This shaft takes the torque of a worm reducer to a chain sprocket beside it. The reducer has a hollow shaft of 25 mm bore, 112 mm long, with an 8 mm keyway. Measured from the near end of this hollow shaft, which stands 3 mm out of the reducer's face, the chain runs at 54 mm, and the sprocket, bore 30 mm with an 8 mm keyway, reaches from 49.5 to 79.5 mm. Its pitch radius is 38.2 mm. Torque is 113 N m, with 170 N m for moments, both ways. The shaft must be held in the reducer from the far side. Twelve a year, indoors.

The sprocket hangs beside the reducer, so bending rules. At the peak the chain pulls 170 / 0.0382 = 4.45 kN, 54 mm from the hollow shaft's end. On the 25 mm end that makes 157 MPa, and 184 MPa together with the torsion. C45 stands that for short peaks; at 113 N m it is two thirds of it.

But the shaft turns under the chain's pull, so the bending reverses at every turn. In a sharp corner between the collar and the reducer's end, the 104 MPa of bending at 113 N m would act like some 250 MPa, about all that C45 bears in the long run. So this corner has an undercut of 1 mm radius, 0.3 mm deep into the seat and into the collar's face. That brings the 250 MPa down to about 195 MPa. It leaves 24.4 mm of the end's 25 mm, so the peak of 184 MPa rises to 198 MPa there, which C45 still stands.

I turn it from 35 mm bar and keep that diameter as a collar 49.5 mm long between the two seats. The collar sets the sprocket's place on one side and rests on the reducer's hub on the other.

The sprocket's seat is 30 mm in diameter and 32 mm long. The reducer's end is 110 mm long, 2 mm short of the bore, and has an M10 thread, so a bolt and washer can pull the collar home. Seats are ground; keys are 25 and 50 mm long.

CAD program (build123d, mm):

```python
"""Output shaft, on z. z = 0 is its free end, beside the sprocket; the reducer's hollow shaft begins at z = 81.45, and the end with the M10 thread points up."""

from collections import namedtuple
from build123d import *

SLIP = 0.01  # taken off a ground seat: h6
OUTPUT_D = 25
OUTPUT_L = 112
OUTPUT_KEY = (8, 7, 50, 4)
TOOTH_W = 9.1
SPROCKET_L = 30
SHAFT_D, SHAFT_KEY, SHAFT_COLLAR_D = 30, (8, 7, 25, 4), 35
REDUCER_X = 60
PRIMARY_X = 170
COARSE = {3: 0.5, 4: 0.7, 5: 0.8, 6: 1, 8: 1.25, 10: 1.5, 12: 1.75, 14: 2, 16: 2, 20: 2.5}
SUNK_D = 8.96
MOUTH = 1
ON = (Align.CENTER, Align.CENTER, Align.MIN)
PX = (1, 0, 0)
PY = (0, 1, 0)
PZ = (0, 0, 1)
NZ = (0, 0, -1)
Bore = namedtuple("Bore", "at along d depth kind", defaults=["drill"])  # kind: drill, blind, tap, blind tap, fine tap, ream or sink


def at(x, y, z, up=PZ, across=None):
    """A place whose z points along up, and its x along across."""
    return Plane((x, y, z), across or (PZ if up[0] and up[1] else PY if up[0] else PX), up).location


def tap_drill(d):
    return round(d - COARSE.get(d, 0), 1)


def pilot_depth(d, depth):
    return depth + 3 * COARSE[d]


def drill(bores):
    """Cuts a list of holes into the piece in hand."""
    for bore in bores:
        with Locations(at(*bore.at, bore.along)):
            Cylinder(bore.d / 2, bore.depth, align=ON, mode=Mode.SUBTRACT)
            if bore.kind == "sink":
                Cone(SUNK_D / 2, bore.d / 2, (SUNK_D - bore.d) / 2, align=ON, mode=Mode.SUBTRACT)
            if bore.kind in ("blind", "blind tap"):
                pilot, depth = (bore.d, bore.depth) if bore.kind == "blind" else (tap_drill(bore.d), pilot_depth(bore.d, bore.depth))
                Cylinder(pilot / 2, depth, align=ON, mode=Mode.SUBTRACT)
                with Locations((0, 0, depth)):
                    Cone(pilot / 2, 0, 0.3 * pilot, align=ON, mode=Mode.SUBTRACT)


Round = namedtuple("Round", "steps bore tapped lead ends", defaults=[0, 0, 0.5, 1])  # steps: (diameter, length) from z = 0 up; tapped: how deep, from the top, or from both if ends is 2


def turned(shape):
    """A stepped round piece on z, with lead-in chamfers at both ends."""
    with BuildPart() as piece:
        z = 0
        for d, length in shape.steps:
            with Locations((0, 0, z)):
                Cylinder(d / 2, length, align=ON)
            z += length
        ends = piece.edges().filter_by(GeomType.CIRCLE).group_by(Axis.Z)
        chamfer(ends[0] + ends[-1], shape.lead)
        if shape.bore:
            kind = "blind tap" if 0 < shape.tapped < z else "drill"
            drill([Bore((0, 0, z), NZ, shape.bore, shape.tapped or z, kind), Bore((0, 0, 0), PZ, shape.bore, shape.tapped, kind)][:shape.ends])
        for mouth in [at(0, 0, z, NZ), at(0, 0, 0)][:2 if shape.bore > 25 else bool(shape.tapped) * shape.ends]:
            with Locations(mouth):
                Cone(shape.bore / 2 + MOUTH, shape.bore / 2, MOUTH, align=ON, mode=Mode.SUBTRACT)
    return piece.part


def keyway(key, d, z):
    """The pocket for a parallel key in the +x side of a shaft on z."""
    width, height, length, depth = key
    with BuildPart() as pocket:
        with BuildSketch(Plane.YZ.offset(d / 2 - depth)):
            with Locations((0, z)):
                SlotOverall(length, width, rotation=90)
        extrude(amount=height)
    return pocket.part


STUB = (OUTPUT_D - SLIP, OUTPUT_L - 2)  # the end that goes into a reducer
END_THREAD, END_THREAD_L = 10, 24
UNDERCUT_R, UNDERCUT_DEPTH = 1, 0.3  # between collar and reducer's end, into both; just deep enough to take the whole sharp corner away
OUTPUT_END_X = PRIMARY_X - TOOTH_W / 2 + SPROCKET_L + 2
OUTPUT_SHAFT = Round([(SHAFT_D - SLIP, SPROCKET_L + 2), (SHAFT_COLLAR_D, PRIMARY_X - TOOTH_W / 2 - REDUCER_X - OUTPUT_L / 2), STUB], END_THREAD, END_THREAD_L, 1)
OUTPUT_KEYWAYS = [(SHAFT_KEY, SHAFT_D, SPROCKET_L / 2 + 2), (OUTPUT_KEY, OUTPUT_D, OUTPUT_END_X - REDUCER_X)]
shape = OUTPUT_SHAFT
keyways = OUTPUT_KEYWAYS

with BuildPart() as shaft:
    add(turned(shape))
    with BuildSketch(Plane.XZ):  # the undercut's round section
        with Locations((STUB[0] / 2 + UNDERCUT_R - UNDERCUT_DEPTH, sum(length for _, length in shape.steps[:2]) + UNDERCUT_R - UNDERCUT_DEPTH)):
            Circle(UNDERCUT_R)
    revolve(axis=Axis.Z, mode=Mode.SUBTRACT)
    for pocket in keyways:
        add(keyway(*pocket), mode=Mode.SUBTRACT)

result = shaft.part
```
